Close the open end of a small air cylinder and stop its piston. Datum: the plane where the part rests on a 13 x 1 mm circlip, z toward the piston.

The bore is 13 mm up to a shoulder at z 2.8 and 12.6 mm beyond it. An O-ring of 11.5 mm bore and 1 mm cord must seal in the 13 mm length. Air comes in through the bore wall between z 2.5 and 4.1 and must reach the piston. The piston's underside is at z 4.6 and has to stop after dropping 0.7 mm. A spring 6 mm across, 5.4 mm long as fitted, ends at z 6.2 in the piston.

Outside, a flat plate covers the bore at z -3.2. Proof pressure of 1.05 MPa pushes outward with 139 N, and the piston can land with 76 N. Yearly need: 1,500.

Loads are low and nothing slides on the part, so aluminium 6061-T6 will do. It is turned from bar in two chuckings and black anodised.

The disc is 12.94 mm across and 2.7 mm thick, 0.1 mm less than the room below the shoulder. Both air and piston push it onto the circlip. The O-ring groove has an 11.5 mm root, which leaves 0.75 mm for the 1 mm cord, a squeeze of 25 %. It is 1.3 mm wide, with 0.7 mm of rim on each side.

A 9 mm collar rises to z 3.9 and stops the piston after exactly 0.7 mm. Air flows round it through a gap of 1.8 mm. Inside the collar, a 6.3 mm pocket holds the spring; its floor at z 0.8 gives the spring its 5.4 mm. A boss 5 mm across and 1 mm high stands on the outer side.

The model, in CadQuery:

```python
"""End cover."""

import cadquery as cq

MOUTH_CHAMFER = 0.1
REGISTER_D = 13
RING_Z = 2.2
RING_T = 1
STROKE = 0.7
LOCK_BALL_D = 10
LOCK_BALL_Z = 15.5
PISTON_H = 4.7
SOCKET_DEPTH = 2
SOCKET_FLOOR = PISTON_H - SOCKET_DEPTH
PISTON_Z = LOCK_BALL_Z - LOCK_BALL_D / 2 - SOCKET_FLOOR
COVER_D = REGISTER_D - 0.06
COVER_T = 2.7
COVER_Z = RING_Z + RING_T
COVER_SEAL = (11.5, 1)  # bore, cord; squeezed 25 %
COVER_GROOVE_W = 1.3
COLLAR_D = 9  # the piston's stop, with the air way round it
COLLAR_TOP = PISTON_Z - STROKE - COVER_Z
BOSS_D = 5
BOSS_H = 1
TURNED_CHAMFER = 0.2
SPRING_POCKET_D = 6.3
COVER_FLOOR = 0.8

groove = (
    cq.Workplane("XY", origin=(0, 0, COVER_T / 2))
    .circle(REGISTER_D / 2)
    .circle(COVER_SEAL[0] / 2)
    .extrude(COVER_GROOVE_W / 2, both=True)
)

cover = (
    cq.Workplane("XY")
    .circle(COVER_D / 2)
    .extrude(COVER_T)
    .faces("<Z")
    .edges()
    .chamfer(TURNED_CHAMFER)
    .faces(">Z")
    .edges()
    .chamfer(MOUTH_CHAMFER)
    .faces(">Z")
    .workplane(origin=(0, 0, 0))
    .circle(COLLAR_D / 2)
    .extrude(COLLAR_TOP - COVER_T)
    .faces("<Z")
    .workplane(origin=(0, 0, 0))
    .circle(BOSS_D / 2)
    .extrude(BOSS_H)
    .faces("<Z")
    .edges()
    .chamfer(TURNED_CHAMFER)
    .cut(groove)
    .faces(">Z")
    .workplane(origin=(0, 0, 0))
    .hole(SPRING_POCKET_D, COLLAR_TOP - COVER_FLOOR)
)

result = cover
```
